Please close the outer ends of the wheel hubs on our tracked carrier, so that dust and grit stay away from the bearing and its end screw. There are six wheels on the machine and we build one a year.

Take the hub's outer face as zero. The face is flat out to 62 diameter. The bore is 51.985 and runs 7 deep to the bearing, whose outer ring turns with the hub. The inner ring and its washer stand still. The washer is 32 across and reaches to 1 below the hub's face. The M8 end screw lies flush in it. On the four road wheels the hub stands in a dish 155 across, whose rim reaches 25 past the hub's face.

The cap sees no working load, only knocks and vibration. It may stand out up to 30, which keeps it inside the track's edge. It has to come off for service.

Six caps don't pay for a tool, so they are turned from bar. Aluminium is light and doesn't rust in the hub.

The cap holds by a press fit, with no screws to shake loose. Its skirt is 52.08 across in a bore of 51.985, an interference of 0.095. Even if the cap took all of that, the stress would be 0.095/52 × 70,000 = 128 MPa, well below yield.

The skirt goes in 6 of the 7 available, so it stays 1 clear of the bearing, and its tip is tapered to start straight. A 58 flange stops it on the hub's face. There is no prying slot, and the flange lies flat on the face, so the cap can't be wedged off the road wheels for service: the dish's rim stands 25 proud at 48.5 from the flange, and tilts any wedge by 27 degrees. So the cap has an M10 thread through its middle. The floor is 10 thick to carry it, as 4 would give it less than three turns. An M10x30 screw turned in there bears on the end screw and draws the cap off: it takes 14 to reach the end screw, and 6 more to free the skirt. In use an M10x10 set screw with thread locker closes the hole.

Inside, the cap is 46 wide and its floor lies 3 outside the hub's face. That leaves 4 over the standing washer. The outside is a blunt cone, 13 high.

The part in CadQuery (millimetres):

```python
"""Hub cap."""

import cadquery as cq

WHEEL_BEARING = 52
JACK_D, FLOOR_T = 10, 10  # an M10 thread, drawn at its major diameter, for the screw that draws the cap off; the floor carries it


def turned(profile):
    """A round piece about z, from its half section (radius, z)."""
    return cq.Workplane("XZ").polyline(profile).close().revolve(360, (0, 0), (0, 1))


r = WHEEL_BEARING / 2

result = turned([
    (r - 3, -6),
    (r - 0.5, -6),
    (r + 0.04, -5),
    (r + 0.04, 0),
    (r + 3, 0),
    (r + 3, 3),
    (r - 3, 3 + FLOOR_T),
    (JACK_D / 2, 3 + FLOOR_T),
    (JACK_D / 2, 3),
    (r - 3, 3),
])
```
